At each corner of a 3D printer's heated bed an M4 stud passes down through a compression spring to a hand knob, which draws the bed down to level it. Someone will turn a knob too far, and the bed must then stop before it hits a motor. Take the top of the carriage, on which the spring stands, as zero. The bed's underside is normally at 15.5, and a heater 1 mm thick is glued to it, but not round the studs. The motor's top is at 10.6. Keep at least 2.5 between heater and motor, and leave at least 0.8 of downward adjustment. The spring is 6 inside; the carriage's hole is 4.5. A hard turn of the knob, 0.5 N m, pulls with about 600 N. The bed reaches 100 °C, and 40,000 stops are needed a year.

The free space is the ring between stud and spring, so the stop is a plain sleeve round the stud. Its length is the decision. The motor needs at least 10.6 + 1 + 2.5 = 14.1 and the adjustment allows at most 14.7; 14.5 gives 1 mm of travel and 2.9 of clearance.

An outside of 5.7 leaves the spring free to move, and a 4.1 bore slides over the stud. The wall's 12.3 mm² carries 600 N at 49 MPa. The lower end bears on the carriage only between its 4.5 hole and the 5.3 left inside the chamfer, 6.2 mm², which makes 97 MPa. Aluminium 6061-T6 takes both at 100 °C, where a plastic sleeve would creep.

It is turned from bar, with the outer edges broken by 0.2 so that they do not catch the spring.

CAD program (FreeCAD, mm):

```python
"""Bed stop."""

import FreeCAD as App
import Part
from FreeCAD import Vector

CELL = 20
HALF = CELL / 2
LEG_H = 65
DECK = LEG_H + CELL
WHEEL_RIB = 1
BEARING_625 = (5, 16, 5)
WHEEL_FACE = WHEEL_RIB / 2 + BEARING_625[2]
SPACER_L = 9
SPACER_EDGE = 0.2
STAND = WHEEL_FACE + SPACER_L  # from the wheel's middle to its plate
BED_T = 3
GLASS_T = 4
GLASS_TOP = 135
BED_Z = GLASS_TOP - GLASS_T - BED_T
Y_RAIL_Z = DECK + HALF
CARRIAGE_T, CARRIAGE_Z = 3, Y_RAIL_Z + STAND
SPRING_L = BED_Z - CARRIAGE_Z - CARRIAGE_T
BED_DROP, BED_STOP_D, BED_STOP_BORE = 1, 5.7, 4.1  # a sleeve in each spring stops the bed above the Y motor
length = SPRING_L - BED_DROP
diameter = BED_STOP_D
bore = BED_STOP_BORE

bush = Part.makeCylinder(diameter / 2, length)
bush = bush.makeChamfer(SPACER_EDGE, [e for e in bush.Edges if isinstance(e.Curve, Part.Circle)])
bush = bush.cut(Part.makeCylinder(bore / 2, length + 2, Vector(0, 0, -1)))

result = bush
Part.show(result)
```
